On top of an upright column, a NEMA 17 stepper (42.3 mm square, 22 mm pilot, four M3 on a 31 mm square) drives a lead screw downward; the plate between the two is your part. Take the screw's axis as datum, with y forward. The column's top is 60 mm wide from y -17 to 8, open in the middle 24 mm from y -12.5 forward. It has M4 threads at (±25, -12) and 4 mm dowel holes at (±25, 2). A hood is screwed on from above with M3 at (±25.5, 12). Underneath hang a 23 x 11 mm sensor, held by M2.5 screws at (±7.5, 17), and an 8 mm rubber buffer at (24, 18.5). The carriage can press up on that buffer with 190 N. Yearly need: 20.

The plate must hold the screw in line with the column's guides, so the pilot bore (22.05 mm) and the two dowel holes are milled in one set-up, in 6061. It is 60 wide like the column, and runs from y -21 to 23, far enough forward to cover sensor and buffer.

Thickness is 6 mm. The buffer pushes the plate up, away from the column, so it is the column screw 30.5 behind that holds it: 190 N x 30.5 mm, on half the plate's width less that screw's hole, 25.5 mm, gives about 38 MPa. 6061-T6 yields at about 240.

The motor's screws come from below, and the rear two lie over the column's top face. Their button heads are 1.65 high, so all four sit in recesses 2 deep and the plate beds flat. The column screws go in from above at x ±25, just outside the motor's body. Sensor and hood screw straight into tapped holes.

The part in OpenSCAD (millimetres):

```openscad
// Motor plate. The screw's axis, the brief's datum, stands at y 67 here; z runs up from the plate's underside.

$fn = 96;

MOTOR_HOLES = 31;
MOTOR_PILOT = 22;
SCREW_Y = 67;
CROWN_W = 60;
CROWN_SCREWS = [[-25, 55], [25, 55]];
CROWN_DOWELS = [[-25, 69], [25, 69]];
SHELF_T = 6;
SHELF_REAR = 46;
SHELF_FRONT = 90;
TOP_HALL_Y = 84;
HOOD_SCREWS = [[-25.5, 79], [25.5, 79]];
HALL_HOLES = [[-7.5, 0], [7.5, 0]];
CLEAR_3 = 3.4;
CLEAR_4 = 4.5;
SPOT_3 = 6.5;
LEAD_IN = 0.3;
DOWEL = 4;
TIGHT = 0.02;
PILOT_PLAY = 0.05;
eps = 0.01;
THROUGH = SHELF_T + eps;

function grid(across, along, x = 0, y = 0) =
    [for (i = [-1, 1], k = [-1, 1]) [x + i * across / 2, y + k * along / 2]];

SHELF_SCREWS = grid(MOTOR_HOLES, MOTOR_HOLES, 0, SCREW_Y);
TOP_HALL_SCREWS = [for (p = HALL_HOLES) p + [0, TOP_HALL_Y]];

// Holes from a face at z 0 inward; mouth is the width of a 45 degree lead-in.
module hole(d, depth, mouth = 0) {
    translate([0, 0, -depth])
        cylinder(d = d, h = depth + eps);
    if (mouth > 0)
        translate([0, 0, -mouth])
            cylinder(r1 = d / 2, r2 = d / 2 + mouth + eps, h = mouth + eps);
}

module from_top(points)
    for (p = points)
        translate([p[0], p[1], SHELF_T])
            children();

module from_below(points)
    for (p = points)
        translate([p[0], p[1], 0])
            rotate([180, 0, 0])
                children();

module rounded(width, depth, radius)
    offset(r = radius)
        square([width - 2 * radius, depth - 2 * radius], center = true);

module shelf_outline()
    translate([0, (SHELF_FRONT + SHELF_REAR) / 2])
        rounded(CROWN_W, SHELF_FRONT - SHELF_REAR, 3);

difference() {
    linear_extrude(SHELF_T) shelf_outline();
    from_top([[0, SCREW_Y]]) hole(MOTOR_PILOT + PILOT_PLAY, THROUGH, LEAD_IN);
    from_below(SHELF_SCREWS) hole(CLEAR_3, THROUGH);
    from_below(SHELF_SCREWS) hole(SPOT_3, 2);
    from_top(CROWN_SCREWS) hole(CLEAR_4, THROUGH);
    from_below(CROWN_DOWELS) hole(DOWEL - TIGHT, THROUGH, LEAD_IN);
    from_below(TOP_HALL_SCREWS) hole(2.5, THROUGH);
    from_below(HOOD_SCREWS) hole(3, THROUGH);
}
```
